Please design the moving half of a drone arm's fold joint, 800 a year. Measure from the joint's flat face and the tube's axis.

The fixed half has two slots that begin 16.3 mm from the axis: the upper 12.2 mm wide, the lower with 12.3 mm left between its washers. Pins cross them 22.5 mm above and below the axis. The lower is the pivot, in a bush 8 mm outside and 10 long. The upper is a 5.96 mm lock pin, pushed in by hand. The arm tube, 25 × 1, starts 6 mm outboard of the face.

In flight the arm lifts with 17.7 N·m. No play may reach the rotor, although the lock pin needs clearance. The arm must stop at 90° down. An 18.7 mm clamp for the motor lead sits in the middle, fixed by an M3 grub screw from the side, 3.2 mm outboard of the face.

Lift turns the arm up about the lower pin, so the faces above it can carry the load and the lock pin need not. The joint face is cut back 0.3 mm up to 12 mm above the axis. Only the land above that touches, and 17.7 N·m over about 36 mm presses it with some 490 N. That removes the play.

Any excess on the land shows 1.3 times larger at the lock pin (45 over 34.5 mm). Its hole is therefore 6.4 mm, with a 0.6 mm lead-in on both sides.

The lugs are 12 mm wide and rounded to 6 mm radius. The lower one has a square heel 6.2 mm inboard of the pivot, which meets the slot's floor when the arm hangs plumb. Around the 8 mm bush hole 2 mm of wall remains: 490 N over 48 mm² is 10 MPa. The lug is loaded most at its root, where the same force bends a section of 12.9 × 5.7 mm on a lever of 7.7 mm: 3.8 N·m over 70 mm³ is 54 MPa, about a ninth of the alloy's yield strength.

It is milled from 7075-T6. A 22.8 mm spigot, 25 long and bored 19, is bonded and riveted in the tube.

The part in CadQuery (millimetres):

```python
"""Hinge tongue. On the folding arm. Lift presses the land under its lock knuckle on the fork's face, with 490 N; excess on the faces shows only 1.3 times at the lock."""

import math

import cadquery as cq

CHAMFER = 0.4  # lead-in of bores and spigots
TUBE_D = 25
GRIP_SCREW_AT = 3.2
FLANGE_T, FLANGE_D, KNUCKLE_AT = 6, 38, 22.5
TONGUE_W = 12
KNUCKLE_ROOM, TONGUE_SHOULDER = 6.2, 13.2  # the heel meets the slot's floor when the arm hangs plumb
STOP_LAND, FACE_RELIEF, LOCK_HOLE = 12, 0.3, 6.4  # the tongue's face stops only above this height, and the lock pin has room for 0.2 of excess there
SPIGOT_D, SPIGOT_L, SPIGOT_BORE, RIVET_AT, RIVET_HOLE = 22.8, 25, 19, 13, 3.1
BUSH_D = 8
LOCK_LEAD_IN = 0.6

KNUCKLE_END = KNUCKLE_AT + FLANGE_T


def tongue_outline():
    w = TONGUE_W / 2
    shoulder = math.sqrt((FLANGE_D / 2) ** 2 - TONGUE_SHOULDER**2)
    return (
        cq.Workplane("YZ", origin=(-KNUCKLE_ROOM, 0, 0))
        .moveTo(-w, KNUCKLE_END)
        .lineTo(w, KNUCKLE_END)
        .lineTo(w, TONGUE_SHOULDER)
        .lineTo(shoulder, TONGUE_SHOULDER)
        .threePointArc((FLANGE_D / 2, 0), (shoulder, -TONGUE_SHOULDER))
        .lineTo(w, -TONGUE_SHOULDER)
        .lineTo(w, -KNUCKLE_END)
        .lineTo(-w, -KNUCKLE_END)
        .lineTo(-w, -TONGUE_SHOULDER)
        .lineTo(-shoulder, -TONGUE_SHOULDER)
        .threePointArc((-FLANGE_D / 2, 0), (-shoulder, TONGUE_SHOULDER))
        .lineTo(-w, TONGUE_SHOULDER)
        .close()
        .extrude(2 * KNUCKLE_ROOM)
        .edges("|X")
        .filter(lambda e: abs(e.Center().z) < KNUCKLE_AT)
        .fillet(3.2)
    )


def hinge_side():
    """A hinge half seen along its pins: the flange on one side of the joint, and the two round knuckles."""
    sketch = (
        cq.Sketch()
        .push([(FLANGE_T / 2, 0)])
        .rect(FLANGE_T, 2 * KNUCKLE_AT)
        .reset()
        .push([(0, KNUCKLE_AT), (0, -KNUCKLE_AT)])
        .circle(FLANGE_T)
        .reset()
        .push([(-KNUCKLE_ROOM / 2, -KNUCKLE_END + FLANGE_T / 2)])
        .rect(KNUCKLE_ROOM, FLANGE_T)
        .reset()
        .clean()
    )
    return cq.Workplane("XZ", origin=(0, FLANGE_D, 0)).placeSketch(sketch).extrude(2 * FLANGE_D)


def pin_hole(d, z):
    return cq.Workplane("XZ", origin=(0, TONGUE_W, z)).circle(d / 2).extrude(2 * TONGUE_W)


tongue = (
    tongue_outline()
    .intersect(hinge_side())
    .cut(
        cq.Workplane(origin=(0, -FLANGE_D, FLANGE_T - KNUCKLE_AT)).box(
            FACE_RELIEF, 2 * FLANGE_D, STOP_LAND - FLANGE_T + KNUCKLE_AT, centered=False
        )
    )
    .cut(pin_hole(LOCK_HOLE, KNUCKLE_AT))
    .cut(pin_hole(BUSH_D, -KNUCKLE_AT))
)
tongue = (
    tongue.edges("%CIRCLE")
    .filter(lambda e: abs(e.radius() - LOCK_HOLE / 2) < 1e-3 and e.Center().z > KNUCKLE_AT - 1)
    .chamfer(LOCK_LEAD_IN)
)
tongue = (
    tongue.edges("%CIRCLE")
    .filter(lambda e: abs(e.radius() - BUSH_D / 2) < 1e-3 and e.Center().y > 0)
    .chamfer(CHAMFER)
)

# spigot
tongue = (
    tongue.union(cq.Workplane("YZ", origin=(FLANGE_T, 0, 0)).circle(SPIGOT_D / 2).extrude(SPIGOT_L))
    .cut(cq.Workplane("YZ").circle(SPIGOT_BORE / 2).extrude(FLANGE_T + SPIGOT_L))
    .edges("%CIRCLE")
    .filter(
        lambda e: abs(e.radius() - SPIGOT_BORE / 2) < 1e-3
        or (abs(e.radius() - SPIGOT_D / 2) < 1e-3 and e.Center().x > FLANGE_T + 1)
    )
    .chamfer(CHAMFER)
)

tongue = tongue.cut(
    cq.Workplane("XY", origin=(FLANGE_T + RIVET_AT, 0, 0)).circle(RIVET_HOLE / 2).extrude(TUBE_D)
)
tongue = tongue.cut(
    cq.Workplane("XZ", origin=(GRIP_SCREW_AT, 0, 0)).circle(3 / 2).extrude(-FLANGE_D)
)  # the lead clamp's grub screw

result = tongue
```
